Subject: door for the furnace's electrical box, 20 a year.

The box is 710 wide and 630 high. Datum is the door's middle on its outer face, seen from outside, x to the right. The cam lock needs that face 15.5 mm off the box's lip.

Weld-on hinges sit at the left edge at y = -215 and +215; the door swings 110°. The lock's barrel is 19 mm with two flats 16 apart, at its top and bottom, and goes in at x = 300, y = 0. A snap-in air outlet needs a cut-out 124 square at x = -150, y = 200. A frame of 10 mm square bars, 698 x 618 outside, will be welded behind the sheet. It carries a seal that is 3.5 thick when shut, and the door's edge should hide both. Indoor use, opened for service only, by hand.

What decides the shape is the 15.5 mm between outer face and lip. Sheet, bar and shut seal fill it exactly: 2 + 10 + 3.5. I fold all four edges back to a depth of 13.5, which hides the seal and stops 2 mm short of the box, so the seal and not the steel meets the lip.

The sheet is 2 mm DC01, laser-cut and folded with 2 mm inside radii, then powder coated after welding. The folds stiffen the edges and give the hinges a flange to be welded to. They meet at the corners with a narrow gap.

The door covers the box's full 710 x 630. The lock's hole is 19.2 with flats 16.2 apart, so the barrel cannot turn with the key. The outlet's cut-out is 124 square.

The model, in CadQuery:

```python
"""Box door, seen from outside: x runs to the right, and the outer face lies on z = 0. LOCK_X and OUTLET_AT count x to the left."""

import cadquery as cq

SHEET_T, SHEET_R = 2, 2
BOX_W = 710
BOX_H = 630
DOOR_D = 13.5
LOCK_X = -300
LOCK_HOLE = 19.2
LOCK_FLATS = 16.2
OUTLET_AT = (150, 200)
FILTER_CUT = 124
FOUR = range(0, 360, 90)


def folded(w, h, depth, t=SHEET_T, r=SHEET_R):
    """A sheet under z = 0 with flanges folded down, which meet at the corners."""
    bend = r + t
    sheet = cq.Workplane("XY").rect(w - 2 * bend, h - 2 * bend).extrude(-t)
    for side in FOUR:
        edge, span = (w / 2, h) if side % 180 == 0 else (h / 2, w)
        half = span / 2 - bend
        flange = (
            cq.Workplane("XZ", origin=(0, half, 0))
            .moveTo(edge - bend - 1, 0)
            .lineTo(edge - bend, 0)
            .tangentArcPoint((edge, -bend), relative=False)
            .lineTo(edge, -depth)
            .lineTo(edge - t, -depth)
            .lineTo(edge - t, -bend)
            .tangentArcPoint((edge - bend, -t), relative=False)
            .lineTo(edge - bend - 1, -t)
            .close()
            .extrude(2 * half)
        )
        lip = (
            cq.Workplane("XY")
            .box(t, span - 2 * (t + 0.2), depth - bend, centered=(False, True, False))
            .translate((edge - t, 0, -depth))
        )
        sheet = sheet.union(flange.union(lip).rotate((0, 0, 0), (0, 0, 1), side))
    return sheet


lock_hole = (
    cq.Workplane("XY", origin=(-LOCK_X, 0, 0))
    .circle(LOCK_HOLE / 2)
    .extrude(-SHEET_T)
    .intersect(
        cq.Workplane("XY", origin=(-LOCK_X, 0, 0)).box(2 * LOCK_HOLE, LOCK_FLATS, 2 * SHEET_T)
    )
)
filter_cut = (
    cq.Workplane("XY", origin=(-OUTLET_AT[0], OUTLET_AT[1], 0))
    .rect(FILTER_CUT, FILTER_CUT)
    .extrude(-SHEET_T)
)

door = folded(BOX_W, BOX_H, DOOR_D).cut(lock_hole).cut(filter_cut)

result = door
```
